We need the lower member of a spraying drone's hub, 500 a year. Measured from the hub's centre, six arms leave every 60°, the first along x. Each has a clamp 50 mm wide that ends 141 mm out, M4 bolts at 92 and 122 mm, and, to either side, 3 mm dowels at 96/20 mm and M3 bolts at 137/19.5 mm. M3 pillars stand on top midway between arms at 98 mm, and M3 board posts at 54 mm (90°, 210°, 330°).

Four leg sockets bolt underneath with flat 34 x 44 mm flanges centred on x ±92.5, y ±56; their M4 screws lie at x ±81 and ±103, y ±39 and ±73. Cables need a central M25 gland, a 20 mm hole at (0, -80), a 12 mm hole at (65, 38) and 1/4-inch aerial sockets at (119, -27) and (-119, 27). Each arm pulls outward with 1.1 kN; a hard landing bends each socket with 26 N·m.

Everything here is a hole pattern in one plane, so the plate is laser-cut from 3 mm 6061-T6. Two M4 bolts share an arm's 1.1 kN: 550 / (4 × 3) = 46 MPa in bearing, which leaves ample room. Their holes are 4.3 mm, close enough to act as pins.

Lobes 56 mm wide reach 144 mm out and cover the clamps. A 220 x 160 mm rectangle joins them and carries the leg sockets, whose outer screws have their centres 7 mm from its edge.

The socket flanges lie over four of the six pillar screws. All six are therefore countersunk from below, 6.8 mm across, and the flanges sit flat. The dowel holes are reamed to 2.98 mm, so that the dowels press in and stand by themselves while the clamps are stacked on them. The pillars over the flanges share a landing's bending; a drop test must show that 3 mm is enough.

The model, in build123d:

```python
"""Bottom plate."""

import math
from build123d import *

ARM_ANGLES = range(0, 360, 60)
M3_CLEAR, M4_CLEAR, M4_CLOSE = 3.4, 4.5, 4.3
BOTTOM_T = 3
LOBE_R, LOBE_W, NOTCH_R = 144, 56, 111
NOTCH_ANGLES = (30, 150, 210, 330)
PLATE_CORNER = 2
SPACER_R = 98
TAB_X, TAB_Y = 110, 80  # corners of the bottom plate that carry the legs
BIG_GROMMET, SMALL_GROMMET = (20, 4.5, 25), (12, 3.6, 15)  # hole, bore, flange; slit, they close on their cables
SPRAY_WAY, ANTENNA_WAY = (0, -80), (65, 38)
GLAND_D = 25
ROOT_BOLTS = ((137, 19.5), (137, -19.5))
ARM_BOLTS = ((122, 0), (92, 0))  # M4 in close holes: they pin the hollow tube to both plates, and their lock nuts are only snug
ROOT_DOWELS = ((96, 20), (96, -20))
DOWEL_HOLE = 2.98
LEG_X = 95
LEG_Y = 56
SOCKET_SCREWS = [(x, y) for x in (-14, 8) for y in (-17, 17)]
POST_R, POST_ANGLES = 54, (90, 210, 330)
AERIALS = ((119, -27), (-119, 27))
SMA_D = 6.35
CUT = Mode.SUBTRACT


def polar(angle, r, aside=0.0):
    """The point r out along a ray, and so far to its left."""
    c, s = math.cos(math.radians(angle)), math.sin(math.radians(angle))
    return r * c - aside * s, r * s + aside * c


SPACERS = [polar(a + 30, SPACER_R) for a in ARM_ANGLES]
POSTS = [polar(a, POST_R) for a in POST_ANGLES]
HUB_BOLTS = [polar(a, *p) for a in ARM_ANGLES for p in ROOT_BOLTS]
HUB_ARM_BOLTS = [polar(a, *p) for a in ARM_ANGLES for p in ARM_BOLTS]
HUB_DOWELS = [polar(a, *p) for a in ARM_ANGLES for p in ROOT_DOWELS]
LEG_SIDES = ((1, -1), (1, 1), (-1, -1), (-1, 1))
HUB_SOCKET_SCREWS = [(sx * (LEG_X + x), sy * LEG_Y + y) for sx, sy in LEG_SIDES for x, y in SOCKET_SCREWS]


def pin(d, a, b, draft=0.0):
    """A cylinder from a to b; with draft it narrows toward b."""
    way = Vector(b) - Vector(a)
    plane, less = Plane(a, z_dir=way), way.length * math.tan(math.radians(draft))
    return Solid.make_cone(d / 2, d / 2 - less, way.length, plane) if draft else Solid.make_cylinder(d / 2, way.length, plane)


def posts(d, points, z0, z1, draft=0.0, mode=Mode.ADD):
    add([pin(d, (x, y, z0), (x, y, z1), draft) for x, y in points], mode=mode)


def holes(d, points, z0, z1, draft=0.0):
    posts(d, points, z0, z1, draft, CUT)


def circles(d, points):
    with Locations(*points):
        Circle(d / 2, mode=CUT)


def outline(points, plane=Plane.XY, corner=0.0):
    """A closed polygon as a sketch, with rounded corners."""
    points = list(points)
    if sum(a[0] * b[1] - b[0] * a[1] for a, b in zip(points, points[1:] + points[:1])) < 0:
        points.reverse()
    with BuildSketch(plane) as sketch:
        Polygon(*points, align=None)
        if corner:
            fillet(sketch.vertices(), corner)
    return sketch.sketch


def hub_outline(tabs=False):
    points = []
    for a in ARM_ANGLES:
        points += [polar(a, LOBE_R, -LOBE_W / 2), polar(a, LOBE_R, LOBE_W / 2)]
        if a + 30 in NOTCH_ANGLES:
            points.append(polar(a + 30, NOTCH_R))
    with BuildSketch() as plate:
        add(outline(points))
        if tabs:
            Rectangle(2 * TAB_X, 2 * TAB_Y)
        fillet(plate.vertices(), PLATE_CORNER)
        circles(M3_CLEAR, HUB_BOLTS + SPACERS)
        circles(M4_CLOSE, HUB_ARM_BOLTS)
    return plate.sketch


SINK_D = 6.8  # for ISO 10642 M3
drilled = True

with BuildPart() as plate:
    with BuildSketch():
        add(hub_outline(tabs=True))
        circles(M4_CLEAR, HUB_SOCKET_SCREWS)
        circles(M3_CLEAR, POSTS)
        circles(GLAND_D + 0.2, [(0, 0)])
        circles(BIG_GROMMET[0], [SPRAY_WAY])
        circles(SMALL_GROMMET[0], [ANTENNA_WAY])
        circles(SMA_D + 0.15, AERIALS)
    extrude(amount=BOTTOM_T)
    if drilled:
        holes(SINK_D, SPACERS, 0, (SINK_D - M3_CLEAR) / 2, draft=45)
        holes(DOWEL_HOLE, HUB_DOWELS, 0, BOTTOM_T)

result = plate.part
```
